When a robot vacuum's fan stops, dust must not fall back out of the bin's inlet. This part closes that inlet. Datum: centre of the inlet, on the inner face of an upright door.
- Inlet 54 mm wide and 13 mm high.
- Three pegs, 2.5 mm thick, stand 13.5 mm above the centre at x −20, 0 and 20. Their heads, 5 mm across, are formed after fitting and leave a gap of 0.5 mm.
- Air flows inward; the fan can pull 1,600 Pa. The part must swing at least 60° out of the stream and close by itself.
- Dust, hair and grit pass it for years.
- Yearly need: 50,000.

A hinge would clog with hair, so the sheet itself bends. Silicone stays supple and springs back, and at 0.5 mm it fills the gap under the peg heads exactly.

The full pull on the closed inlet is 1,600 Pa x 54 x 13 mm = 1.1 N. Bending 20 mm of this sheet takes only about a hundredth of a newton, so even weak suction opens it.

It is a rectangle of 60 x 28 mm with 2 mm corners. That overlaps the inlet by 3 mm at the sides and below, enough to seal against the door's face when the fan rests. Above, it runs up past the pegs. The three holes are 2.6 mm, so the sheet slips on without stretching and hangs flat.

A steel-rule die cuts outline and holes in one stroke.

The part in build123d (millimetres):

```python
"""Flap, drawn lying flat: x runs along the inlet's width and y up the door, from 37.5 below the inlet's centre. The face at z = 0.5 lies on the door."""

from build123d import *

DRAFT, SHALLOW = 0.5, 25.0  # shallow walls take twice the draft
THROAT_X = 27.0
PORT_Z = (31.0, 44.0)
FLAP_PEGS = (-20, 0, 20)
FLAP_PEG_Z = 51.0
FLAP_T = 0.5
PEG_D = 2.5


def discs(points, d):
    with BuildSketch() as s:
        with Locations(*points):
            Circle(d / 2)
    return s.sketch


def oblong(x0, x1, y0, y1, r=0.0):
    with BuildSketch() as s:
        with Locations(((x0 + x1) / 2, (y0 + y1) / 2)):
            RectangleRounded(x1 - x0, y1 - y0, r) if r else Rectangle(x1 - x0, y1 - y0)
    return s.sketch


def taper(sketch, z0, z1, mode=Mode.ADD, angle=None, on=Plane.XY):
    """Extrudes with draft: true size at z0 and narrower at z1, or wider if the angle is negative."""
    if angle is None:
        angle = DRAFT if abs(z1 - z0) > SHALLOW else 2 * DRAFT
    prisms = []
    for face in sketch.faces():
        prism = Solid.extrude(face.moved(Pos(0, 0, z0)), (0, 0, z1 - z0))
        if angle:
            sides = [f for f in prism.faces() if abs(f.normal_at().Z) < 1e-6]
            prism = prism.draft(sides, Plane((0, 0, z0), z_dir=(0, 0, z1 - z0)), angle)
        prisms.append(prism.moved(on.location if isinstance(on, Plane) else on))
    add(prisms, mode=mode)


def straight(sketch, z0, z1, mode=Mode.ADD, on=Plane.XY):
    taper(sketch, z0, z1, mode, 0, on)


with BuildPart() as flap:
    straight(oblong(-THROAT_X - 3, THROAT_X + 3, PORT_Z[0] - 3, FLAP_PEG_Z + 5, 2) - discs([(x, FLAP_PEG_Z) for x in FLAP_PEGS], PEG_D + 0.1), 0, FLAP_T)

result = flap.part
```
